- Ties the printed, turning column of a small model arm to its upright steel shaft, so that it can be taken off again.
- Datum: top of the shaft's Ø14.4 collar. Above it the shaft is Ø11.98 and 20 long. A flat-bottomed notch, 6 wide and 0.7 deep, is centred 7 above the collar.
- The column surrounds the shaft with a resin boss of Ø33, which can be bored and yields at 45 MPa. A Ø5.2 way leads from outside to the notch.
- Loads: 9.5 N m of tilting from a push on the arm; 0.16 N m of brake torque about the shaft; 50 N upward when the device is lifted by its arm.
- Tightening must not load the resin.
- Indoors; ten a year.

A screw threaded into resin would push the boss off the shaft as it tightens. In a metal sleeve that force closes on itself.

I turn the hub from aluminium bar, Ø24 x 20, and ream it to 12. It uses the shaft's whole length and leaves 4.5 mm of resin round it. The 9.5 N m tilt then presses on the resin with about 6 x 9500 / (24 x 16²) = 9 MPa over the round 16 mm.

The 6 mm wall gives an M4 set screw its thread, 7 mm from the lower end, opposite the notch. At 1000 N and a friction of 0.15 it holds 0.15 x 1000 x (6 + 5.3) mm = 1.7 N m, ten times the brake. The notch's edge stops the hub from pulling off.

Two milled flats, 19 across on the last 4 mm, key the hub in the column, so torque doesn't rest on the glue.

The model, in CadQuery:

```python
"""Column hub."""

import cadquery as cq

LEAD_IN = 0.3
SET_SCREW_Z = 45
COLUMN_HUB = (24, 20, 19, 4)
A1_BEARING = (12, 21, 5)
KEY_PLAY = 0.03
SPINDLE_COLLAR = (36, 38)
COLUMN_HUB_SCREW = SET_SCREW_Z - SPINDLE_COLLAR[1]


def two_flats(across, start, end):
    return (
        cq.Workplane("XY", origin=(0, 0, start))
        .rarray(2 * across - KEY_PLAY, 1, 2, 1)
        .rect(across, 2 * across)
        .extrude(end - start)
    )


bore = A1_BEARING[0]
thread_d = 4

d, length, across, flats = COLUMN_HUB

hub = (
    cq.Workplane("XY")
    .circle(d / 2)
    .circle(bore / 2)
    .extrude(length)
    .faces("<Z")
    .edges()
    .chamfer(LEAD_IN)
    .faces(">Z")
    .edges(cq.selectors.RadiusNthSelector(-1))
    .chamfer(LEAD_IN)
)
hub = hub.cut(two_flats(across, length - flats, length))

# The set screw enters from the front, -y
screw = cq.Workplane("XZ", origin=(0, 0, COLUMN_HUB_SCREW)).circle(thread_d / 2).extrude(d / 2)

result = hub.cut(screw)
```
